Wanted: the spindle of a drone's outrunner motor, whose rotating bell carries a propeller. Heights are from the motor's mounting face, upward.

- Two bearings, 10 mm bore and 6 mm wide, start at 3 and 25 mm. They are already pressed into the stator's carrier, and the spindle must slide through both from above.
- The bell's roof has a 12 mm bore from 31.8 to 38 mm; the bell must turn with the spindle.
- The propeller hub sits on the bell at 38 mm and is centred by a recess 16 mm across and 2.3 mm deep.
- Below, there is free room to −2.3 mm.
- Lift on the bell is 90 N upward, at up to 5,500 rpm. Drive torque goes from bell to hub directly.
- A wave washer between upper bearing and bell pushes the bell up.
- Spray and rain reach it.
- 1,200 a year.

The spindle centres the rotor and holds it down; it transmits no drive torque. That lets me use 304 stainless, which needs no coating on its fits. It is turned in one piece, 40 mm long, and the fits are ground.

The journal is 9.99 mm, so it slides through both fitted bearings. Above it a 12.04 mm seat presses into the bell, with a short taper to start it straight. A 15.96 mm head, 2 mm high, does two jobs. Its underside lies on the bell, so lift bears on a shoulder instead of relying on the press fit, and its rim centres the hub.

At the lower end a groove 9.6 mm across and 1.1 mm wide takes a standard circlip directly under the lower bearing. It stops the 90 N lift, and 2 mm of solid shaft remains beyond it.

The part in CadQuery (millimetres):

```python
"""Motor shaft."""

import cadquery as cq

LEAD_IN = 0.5
BELL_TOP = 38
BEARING_BORE = 10
BEARING_W = 6
BEARING_LEVELS = (3, 25)
CARRIER_TOP = BEARING_LEVELS[1] + BEARING_W
SHAFT_SEAT_D, SHAFT_HEAD_D, SHAFT_HEAD_H = 12, 16, 2
BEARING_SPRING = (16, 10.2, 0.2, 0.8)  # a wave washer lifts the bell and preloads both bearings: outside, bore, sheet, fitted height; 1.2 high when free
BELL_ROOF = CARRIER_TOP + BEARING_SPRING[3]
CLIP_T = 1
CLIP_GROOVE = 9.6
CLIP_SLOT = 1.1
CLIP_Z = BEARING_LEVELS[0] - CLIP_T
SHAFT_END, JOURNAL_R, SHAFT_SEAT_R = CLIP_Z - 2, BEARING_BORE / 2 - 0.005, SHAFT_SEAT_D / 2 + 0.02  # the journal is g6 and slides through both bearings
SHAFT_OUTSIDE = [(JOURNAL_R - LEAD_IN, SHAFT_END), (JOURNAL_R, SHAFT_END + LEAD_IN), (JOURNAL_R, BELL_ROOF), (SHAFT_SEAT_R - 0.3, BELL_ROOF), (SHAFT_SEAT_R, BELL_ROOF + 0.8),
                 (SHAFT_SEAT_R, BELL_TOP), (SHAFT_HEAD_D / 2 - 0.02, BELL_TOP), (SHAFT_HEAD_D / 2 - 0.02, BELL_TOP + SHAFT_HEAD_H - LEAD_IN),
                 (SHAFT_HEAD_D / 2 - 0.02 - LEAD_IN, BELL_TOP + SHAFT_HEAD_H)]


shaft = (
    cq.Workplane("XZ")
    .polyline([(0, SHAFT_END), *SHAFT_OUTSIDE, (0, BELL_TOP + SHAFT_HEAD_H)])
    .close()
    .revolve(360, (0, 0, 0), (0, 1, 0))
)
clip_groove = (
    cq.Workplane("XY")
    .workplane(offset=CLIP_Z)
    .circle(SHAFT_SEAT_R)
    .circle(CLIP_GROOVE / 2)
    .extrude(CLIP_SLOT)
)

result = shaft.cut(clip_groove)
```
